Valves bolt directly onto the barrel of a hydraulic cylinder, but its 6 mm wall is too thin for their threads. Design the piece that gives each port its thread.

The barrel has a round flat seat for it, 22 mm across and 35.8 mm from the barrel's axis, with an 8 mm oil hole in the middle. The valve is held by a hollow G1/4 bolt that reaches 12 mm beyond the valve's face, and it seals on the outer end of this piece.

The valve is 28 mm thick and its bolt head lies flush. A frame plate passes 84 mm from the barrel's axis, and the valve must clear it. Pressure peaks at 300 bar. Both ports of each cylinder need one: 240 a year.

The bolt's 12 mm sets the length. At 14 mm the piece takes the whole thread and leaves 2 mm below the bolt's end, so the bolt clamps the valve and does not bottom on the barrel. The outer face then lies 49.8 mm from the barrel's axis and the valve's 77.8 mm, about 6 mm clear of the frame plate.

The piece is a plain ring turned from S355 bar, which welds readily to the barrel. Its outside of 21.8 mm drops into the 22 mm seat, and the seat holds it in place for welding.

Round the G1/4 thread this leaves 4.3 mm of wall. At 300 bar the hoop stress at the bore is about 64 MPa. The outer edge is chamfered by only 0.5 mm and the bore's mouth by 0.2 mm, to keep the end face wide for the valve's seal.

The thread is drilled and tapped after welding, because the heat would distort a finished one.

CAD program (CadQuery, mm):

```python
"""Port boss."""

import cadquery as cq

G14 = (13.16, 1.337)
LEAD = 0.5  # lead-in chamfer
WELD_PLAY = 0.2  # of a cut hole over what is welded into it; the beads are left off
PORT_BOSS_D, PORT_BOSS_L = 22, 14


def turned(points):
    """A turned piece from its half section through (diameter, z), revolved about Z."""
    return cq.Workplane("XZ").polyline([(d / 2, z) for d, z in points]).close().revolve(360, (0, 0), (0, 1))


def ring(bore, outside, length, edge=LEAD, mouth=LEAD):
    return turned([(bore + 2 * mouth, 0), (outside - 2 * edge, 0), (outside, edge), (outside, length - edge),
                   (outside - 2 * edge, length), (bore + 2 * mouth, length), (bore, length - mouth), (bore, mouth)])


result = ring(G14[0], PORT_BOSS_D - WELD_PLAY, PORT_BOSS_L, mouth=0.2)
```
